A video transmitter in the belly of a small aircraft gives off 1.5 W and needs more surface to shed it. Design the piece that takes this heat; 100,000 are needed a year.

Origin in the middle of the transmitter's metal can, x across, y toward the tail, mm.
- The can is 18 x 17 and faces down. Its face lies 0.9 above the plane of four supports.
- A soft thermal pad, 0.7 thick, goes between and must be squeezed to 0.5.
- Two of the supports are shoulders round 3.1 diameter posts at (6.3, −11.5) and (−6.3, 11.5); the other two are studs at the mirrored places.
- The vented floor is 1.5 below the supports.
- Side walls stand at x = ±12.8, and 5 diameter screw bosses at (±10.6, 18).
- Every gram counts, and the air may be still.

The gap settles the thickness: 0.9 mm less the squeezed pad's 0.5 mm leaves 0.4 mm. Soft aluminium 1050 conducts well and stamps cleanly at that gauge, and the plate weighs only 0.7 g.

It is 22 x 31 mm, larger than the can on every side, and its two faces, 13 cm² less the 3 cm² under the pad, give the air about 10 cm². It lies flat on the four supports, so air passes under it as well as over it. Black anodising lets it radiate, which matters when the air is still.

Two 3.2 mm holes drop over the posts and locate it without further fixing, since the transmitter's pad holds it down. The corners have a 2 mm radius. At the tail end this leaves about 0.26 mm to the screw bosses, where a square corner would touch them.

CAD program (build123d, mm):

```python
"""Heat spreader. Origin in the middle of its underside, on the plane of the supports, straight below the middle of the can."""

from build123d import *

VIDEO_Y = -14
VIDEO_SCREWS = [(6.3, VIDEO_Y - 11.5), (-6.3, VIDEO_Y + 11.5)]
SPREADER = (22, 31, 0.4)
SPREADER_HOLE = 3.2
BLANK_CORNER = 2

with BuildPart() as plate:
    with BuildSketch():
        RectangleRounded(*SPREADER[:2], BLANK_CORNER)
        with Locations(*[(x, y - VIDEO_Y) for x, y in VIDEO_SCREWS]):
            Circle(SPREADER_HOLE / 2, mode=Mode.SUBTRACT)
    extrude(amount=SPREADER[2])

result = plate.part
```
